- The main plate of a vehicle frame: both axles hang below it, the electrics stand on it. Datum: its centre, x across, y along.
- Square posts, 40 mm wide, meet it from both sides, with outer faces at x = ±325 and y = ±535.
- Front axle: four M6 bolts at (±260, -365 ±108).
- Rear axle: two pivot lugs, 12 mm thick with tabs 40 mm wide, centred at (0, 365 ±125.1); together they push up with 2 kN in travel, and one alone with up to 5 kN when the axle is locked.
- Steering motors, 60 mm square, rise through it at (-113, -365) and (113, 365).
- A lock cylinder's 10 mm rod crosses it at (-295, 272); the cylinder is fitted from the left.
- Battery screws below, at (±245, ±85), are reached from above.
- Electric units, a fan at (235, 425) and cover tabs need 44 M4 fixing points.
- Five cable bundles pass through.
- 120 a year, indoors.

Nearly everything in the frame is placed by this plate, so its holes should all come from one cut. A laser does that in 5 mm mild steel, which also welds to the posts and holds an M4 thread. It measures 666 x 1086 mm, 8 mm past the posts' outer faces, which leaves a ledge for the weld.

The pivot lugs stand in slots of 40.4 x 12.4 mm, so the plate sets their position before welding. The steering motors get windows of 72 x 66 mm, with room for the rear one to move as its axle rocks. The slot for the lock cylinder is 22 mm wide and open at the left edge; closed, it would not let the cylinder in sideways.

Holes of 20 mm let a key down to the battery's screws. The five 32 mm holes take grommets. Three large openings under the electrics save about 3.3 kg. The one under the servo drives measures 380 x 100 mm and stays 6 mm clear of their M4 threads. At 110 mm it would save another 0.15 kg, but run only 1 mm from six of them, too thin a wall to cut and tap.

On its own, the plate is too weak for the locked axle. The lug at y = 240 stands 80 mm from the cross wall that holds the plate from below at y = 160, and 275 mm from the posts at y = 515, so 5 kN bends the plate with 5000 x 80 x 275 / 355 = 310 Nm. About 220 mm of its width carries that, at 340 MPa, and mild steel yields at 235. So the frame's designer is asked for two more posts on top of the plate, 40 x 40 x 2 mm and 155 mm tall, at (0, 240) and (0, 515), welded to cross beams between the upper rails. They stand clear of the electric units, and the plate needs no further cut for them, but it must not go into a vehicle without them. The beam at y = 515 is there already; the one at y = 240 is new, a 40 x 40 x 3 mm tube, which sees at most about 145 MPa over its 570 mm. The rear cover's top flange lies on the plate where the post at (0, 515) stands, so that cover's designer is asked for a third notch there, 52 mm wide and 34 mm deep, like those for the two posts beside it.

CAD program (FreeCAD, mm):

```python
"""Mid plate."""

import math
import FreeCAD as App
import Part
from FreeCAD import Vector

WIDTH = 800
LENGTH = 1200
WAIST_X = 325
WAIST_Y = 535
SHELF_TAB_SCREW = 132  # reaches in under the service lid
FRONT_SCREWS, SIDE_SCREWS = (-175, 175), (-115, 115)
MID_T = 5
BATTERY_SCREWS = (490, 170)
HEAT_PLATE_AT = (0, -115)
BATTERY_WAY = (60, 0)
FLOOR_WAY = (255, -215)
WAY_D = 32
AXLE_Y = -365
DRIVE_X = -245
CHEEK_T, CHEEK_Y, CHEEK_BOLTS = 12, 108, 260
PIVOT_FLANGE_T, PIVOT_PLAY = 2, 0.1
SHIM_PACK_T = 3  # DIN 988; each is made up from 1 to 5 at assembly, to leave the play
LUG_TAB_W, LUG_TAB_PLAY = 40, 0.4  # sets each pivot lug in a slot of the mid plate
LOCK_X, LOCK_SLOT = 295, 22
LOCK_EYE_W, LOCK_EYE_WASHER = 14, 2  # ISO 12240-4, series K
DRIVE_AT = (DRIVE_X, AXLE_Y)
MODULE = 2
RING_TEETH = 110
PINION_TEETH = 22
PINION_X = MODULE * (RING_TEETH + PINION_TEETH) / 2
MOTOR_WINDOW = (72, 66)
CLEAR = {3: 3.4, 4: 4.5, 5: 5.5, 6: 6.6, 8: 9, 10: 11}


def polar(r, angle):
    return r * math.cos(math.radians(angle)), r * math.sin(math.radians(angle))


def circle_of(d, count, start=0):
    return [polar(d / 2, start + 360 * k / count) for k in range(count)]


def corners_of(w, h):
    return [(sx * w / 2, sy * h / 2) for sx, sy in ((1, 1), (-1, 1), (-1, -1), (1, -1))]


def shifted(points, by):
    return [(x + by[0], y + by[1]) for x, y in points]


def opposed(points):
    """The points and their twins, half a turn round the middle of the vehicle."""
    return [*points, *((-x, -y) for x, y in points)]


def block(w, h, at=(0, 0), over=1):
    """A box centred on a point, standing out over both faces of the plate."""
    return Part.makeBox(w, h, MID_T + 2 * over, Vector(at[0] - w / 2, at[1] - h / 2, -over))


def rounded(w, h, r, at=(0, 0), over=1):
    box = block(w, h, at, over)
    return box.makeFillet(r, [e for e in box.Edges if e.BoundBox.ZLength > MID_T / 2])


def holes(points, d):
    return [Part.makeCylinder(d / 2, MID_T + 2, Vector(x, y, -1)) for x, y in points]


def edge_slot(x, y, width):
    """A slot with a round end at x, open at the plate's left edge."""
    r = width / 2
    low, high = Vector(x, y - r, -1), Vector(x, y + r, -1)
    out_low, out_high = Vector(-WIDTH / 2, y - r, -1), Vector(-WIDTH / 2, y + r, -1)
    wire = Part.Wire([
        Part.makeLine(out_low, low),
        Part.Arc(low, Vector(x + r, y, -1), high).toShape(),
        Part.makeLine(high, out_high),
        Part.makeLine(out_high, out_low),
    ])
    return Part.Face(wire).extrude(Vector(0, 0, MID_T + 2))


AXLE_BOLTS = corners_of(2 * CHEEK_BOLTS, 2 * CHEEK_Y)
UNITS = {
    "Arm controller": ([(-100, 125)], (240, 170, 100)),
    "Vision computer": ([(135, 120)], (170, 150, 55)),
    "Navigation controller": ([(-180, 322)], (170, 100, 40)),
    "Safety controller": ([(212, 301)], (110, 60, 70)),
    "Converter": ([(-3, 312)], (130, 80, 38)),
    "Contactor": ([(-108, 401), (-20, 401)], (60, 45, 62)),
    "Fuse block": ([(-95, 460)], (90, 50, 35)),
    "Charge relay": ([(-238, 445)], (50, 40, 45)),
    "Distribution block": ([(-215, 398)], (100, 40, 40)),
    "Radio": ([(12, 452)], (70, 50, 26)),
    "Speaker": ([(130, -400)], (50, 60, 35)),
    "Brake release": ([(132, 429)], (110, 52, 80)),
}
SERVO_DRIVE, SERVO_DRIVES_X, EAR = (76, 140, 35), (-162, -54, 54, 162), 12
FAN_AT, FAN_HOLES = (235, 425), 50  # blows out downward; the air comes in by the hood's vents


def ear_points(at, size):
    return shifted([(way * (size[0] + EAR) / 2, way * (size[1] / 2 - EAR)) for way in (1, -1)], at)


def unit_screws():
    drives = [p for x in SERVO_DRIVES_X for p in ear_points((x, HEAT_PLATE_AT[1]), SERVO_DRIVE)]
    units = [p for places, size in UNITS.values() for at in places for p in ear_points(at, size)]
    return drives + units + shifted(circle_of(FAN_HOLES * math.sqrt(2), 2, 45), FAN_AT)


def mid_bores():
    tabs = opposed([(x, SHELF_TAB_SCREW - LENGTH / 2) for x in FRONT_SCREWS] + [(WIDTH / 2 - SHELF_TAB_SCREW, y) for y in SIDE_SCREWS])
    return holes(tabs + unit_screws(), 4)


WAYS = [BATTERY_WAY, *opposed([FLOOR_WAY, DRIVE_AT])]
LOCK_Y = CHEEK_Y - CHEEK_T / 2 - LOCK_EYE_WASHER - LOCK_EYE_W / 2  # from the rear axle's middle to the cylinder, inside its front cheek
AXLE_W = 2 * CHEEK_Y + CHEEK_T
LUG_Y = AXLE_W / 2 + PIVOT_FLANGE_T + PIVOT_PLAY + SHIM_PACK_T

plate = rounded(2 * WAIST_X + 16, 2 * WAIST_Y + 16, 10, over=0)

cuts = [rounded(*MOTOR_WINDOW, 4, at) for at in opposed(shifted([(PINION_X, 0)], DRIVE_AT))]
cuts += holes(shifted(AXLE_BOLTS, (0, AXLE_Y)), CLEAR[6])
cuts += holes(corners_of(*BATTERY_SCREWS), 20)
cuts += holes([FAN_AT], 56)
cuts += holes(WAYS, WAY_D)
for name in ("Arm controller", "Vision computer"):
    (at,), size = UNITS[name]
    cuts.append(rounded(size[0] - 30, size[1] - 30, 10, at))
cuts.append(rounded(380, 100, 10, HEAT_PLATE_AT))  # leaves 6 beside the servo drives' threads
for side in (-1, 1):
    lug_at = (0, -AXLE_Y + side * (LUG_Y + CHEEK_T / 2))
    cuts.append(block(LUG_TAB_W + LUG_TAB_PLAY, CHEEK_T + LUG_TAB_PLAY, lug_at))
cuts.append(edge_slot(-LOCK_X, -AXLE_Y - LOCK_Y, LOCK_SLOT))
cuts += mid_bores()

result = plate.cut(cuts)
Part.show(result)
```
